A steering post, 30 mm in diameter, turns and slides upright under a frame plate. This part guides it.

Heights are from the plate's underside. The plate is 6.35 mm thick, with a round hole for the part and four M8 screws from above on a 54 mm square. The post runs in two bought bushes, 30 x 34 x 15 mm. A coil spring, 57 mm inside and 68 outside, surrounds the guide; its upper end bears 10 mm below the datum with up to 600 N. The disc on the post comes down to 38 mm above. The post's spring seat is normally 65 mm below, and the guide must stop it after a rise of 15 to 20 mm.

The wheels push sideways with up to 427 N at the floor, 247 mm below. 200 a year.

The side load acts far below the guide, so the bushes want to be as far apart as the room allows. The tube runs from 47 mm below the datum to 37 above. Its top stays 1 mm under the disc, and its lower end stops the spring seat after 18 mm.

With the bushes just inside the ends, their middles are 68 mm apart. The upper one takes 427 x 208/68 = 1,306 N and the lower one 1,733 N. On 30 x 15 mm that is 3.9 MPa, easy for a lined bush.

The tube is 50 mm outside, which leaves 3.5 mm to the spring all round, and 34 mm in the bore, straight through for both bushes. A flange, 96 mm wide and 10 thick, gives the spring its seat. It has four M8 threads, which lie just outside the spring.

I turn it from S235 in two set-ups, tap it and zinc it.

CAD program (CadQuery, mm):

```python
"""Sleeve."""

import cadquery as cq

FLANGE_T = 10
SLEEVE_D = 50
SLEEVE_BOLTS = 54
SLEEVE_ENDS = (-47, 37)
BUSH_D = 34


def plain(d, z0, z1, c=0.5):
    """A round profile with both ends broken; a negative c opens the mouths of a bore."""
    return [(d - 2 * c, z0), (d, z0 + abs(c)), (d, z1 - abs(c)), (d - 2 * c, z1)]


outside = [(SLEEVE_D - 2, SLEEVE_ENDS[0]), (SLEEVE_D, SLEEVE_ENDS[0] + 1), (SLEEVE_D, -FLANGE_T), (96, -FLANGE_T), (96, 0), (SLEEVE_D, 0),
           (SLEEVE_D, SLEEVE_ENDS[1] - 1), (SLEEVE_D - 2, SLEEVE_ENDS[1])]
bore = plain(BUSH_D, *SLEEVE_ENDS, -0.5)

result = (
    cq.Workplane("XZ")
    .polyline([(d / 2, z) for d, z in [*outside, *bore[::-1]]])
    .close()
    .revolve(360, (0, 0, 0), (0, 1, 0))
    .copyWorkplane(cq.Workplane("XY"))
    .rarray(SLEEVE_BOLTS, SLEEVE_BOLTS, 2, 2)
    .hole(8)
)
```
